Please design the foot of a pan and tilt camera mount, 100,000 a year. It holds a servo horn still while the servo turns above it.

Measure from the pan axis and deck. Deck threads, M2, lie 11.25 mm ahead and 19.25 mm behind, 13.25 mm to each side. The horn's outer face lies 3 mm up; hub 7 mm across. Its four arms are 4 mm wide and 2 mm thick, 10.2 mm long fore and aft and 8.4 mm sideways, each with a 0.9 mm hole 6.5 mm out. A screw with a 3.5 mm head enters the shaft from below.

The turning gear tower reaches 9.2 mm out and down to 7.4 mm; beyond it the servo case passes at 11.3 mm. In the front half, a lens dips to 2.3 mm, 22.4 mm from the axis.

Stall torque: 0.18 N m. Dry use, rough landings.

The stall torque should go into the horn's arms, not its screws alone. Ribs 2.6 mm high form a cross-shaped pocket 4.2 mm wide round them. The ribs run out into a ring 23.4 mm across, which braces their ends and surrounds the gear tower. The ring stops at 11 mm, 0.3 mm under the turning case.

The plate is 36 x 32 x 3 mm, centred on the deck's threads. Its front corners then reach 20.2 mm from the axis, inside the lens's path.

Four 1.2 mm screws come up into the arms' holes. Their counterbores are 2 mm deep, so the heads stay clear of the deck with 1 mm of plastic under them. A 4.4 mm hole in the middle admits the shaft's screw and driver.

At this volume I mould it in PA6, which bends before it breaks. Pocket, ring and holes all lie along the pan axis, so a plain two-part mould draws them.

The model, in CadQuery:

```python
"""Base."""

import math
import cadquery as cq

DRAFT = 0.6
SLOPE = math.tan(math.radians(DRAFT))
ROOT_R, LEAD_IN = 0.4, 0.3  # where a wall stands on another; on seats, pins and pockets
MARK_D, MARK_DEPTH = 4.4, 0.1  # ejector pin marks; cut 1 mm smaller across below, to pass between the ribs
HORN_HOLES = (4.5, 6.5, 8.5, 10.5)
CROSS_W = 4
CROSS_SCREW_R = HORN_HOLES[1]
M2_CLEAR, HORN_SCREW_CLEAR, HORN_SCREW_BORE = 2.2, 1.5, 2.7
HORN_SEAT = 1  # plastic under a horn screw's head
BASE_L, BASE_W, BASE_T, BASE_R, BASE_OFFSET = 36, 32, 3, 2.5, 4
MOUNT_X, MOUNT_Y, MOUNT_BORE, MOUNT_DEPTH = 30.5, 26.5, 4, 1.5  # four M2 screws into the vehicle
RING_D, RING_WALL, RING_TOP = 23.4, 1, 11
POCKET_W, POCKET_R, POCKET_WALL, POCKET_H = CROSS_W + 0.2, 2.5, 1.2, 2.6
BASE_MARK_R = 7.4
UNDER_DEPTH, DRIVER_HOLE = BASE_T - HORN_SEAT, 4.4  # counterbores and driver hole in the underside


def pocket_rib():
    """One of the four angled ribs, between two arms of the horn."""
    near, end = POCKET_W / 2, RING_D / 2 + 1
    far = near + POCKET_WALL
    c = near + POCKET_R  # centre of both corner arcs
    near_mid = c - POCKET_R * math.sqrt(0.5)
    far_mid = c - (POCKET_R - POCKET_WALL) * math.sqrt(0.5)
    rib = (
        cq.Workplane("XY", origin=(0, 0, BASE_T))
        .moveTo(end, near)
        .lineTo(end, far)
        .lineTo(c, far)
        .threePointArc((far_mid, far_mid), (far, c))
        .lineTo(far, end)
        .lineTo(near, end)
        .lineTo(near, c)
        .threePointArc((near_mid, near_mid), (c, near))
        .close()
        .extrude(POCKET_H, taper=DRAFT)
        .faces(">Z")
        .edges()
        .chamfer(LEAD_IN)
    )
    return rib.intersect(cq.Workplane("XY").circle(RING_D / 2 - RING_WALL / 2).extrude(RING_TOP))


def base_underside():
    """Counterbores for the four horn screws."""
    return (
        cq.Workplane("XY")
        .polarArray(CROSS_SCREW_R, 0, 360, 4)
        .circle(HORN_SCREW_BORE / 2)
        .extrude(UNDER_DEPTH, taper=DRAFT)
    )


base = (
    cq.Workplane("XY", origin=(-BASE_OFFSET, 0, 0))
    .placeSketch(cq.Sketch().rect(BASE_L, BASE_W).vertices().fillet(BASE_R))
    .extrude(BASE_T, taper=1)
    .faces(">Z")
    .edges()
    .fillet(0.5)
)

# ring round the servo's gear tower
outer, inner, lean = RING_D / 2, RING_D / 2 - RING_WALL, (RING_TOP - BASE_T) * SLOPE
ring = (
    cq.Workplane("XZ")
    .polyline(
        [
            (inner - lean, BASE_T),
            (outer, BASE_T),
            (outer - lean, RING_TOP),
            (inner + LEAD_IN, RING_TOP),
            (inner - LEAD_IN * SLOPE, RING_TOP - LEAD_IN),
        ]
    )
    .close()
    .revolve(360, (0, 0, 0), (0, 1, 0))
)
base = base.union(ring).edges(cq.selectors.RadiusNthSelector(-1)).fillet(ROOT_R)

# ribs that form the horn's pocket
rib = pocket_rib()
for angle in (0, 90, 180, 270):
    base = base.union(rib.rotate((0, 0, 0), (0, 0, 1), angle))

base = (
    base.copyWorkplane(cq.Workplane("XY", origin=(0, 0, BASE_T)))
    .polarArray(BASE_MARK_R, 45, 360, 4)
    .circle(MARK_D / 2 - 0.5)
    .cutBlind(-MARK_DEPTH)
    .pushPoints([(0, 0)])
    .hole(DRIVER_HOLE)
    .polarArray(CROSS_SCREW_R, 0, 360, 4)
    .hole(HORN_SCREW_CLEAR)
    .cut(base_underside())
)

# mounting holes
mount_bores = (
    cq.Workplane("YX", origin=(-BASE_OFFSET, 0, BASE_T))
    .rarray(MOUNT_Y, MOUNT_X, 2, 2)
    .circle(MOUNT_BORE / 2)
    .extrude(MOUNT_DEPTH, taper=DRAFT)
)
mount_holes = (
    cq.Workplane("XY", origin=(-BASE_OFFSET, 0, 0))
    .rarray(MOUNT_X, MOUNT_Y, 2, 2)
    .circle(M2_CLEAR / 2)
    .extrude(BASE_T)
)

result = base.cut(mount_bores).cut(mount_holes)
```
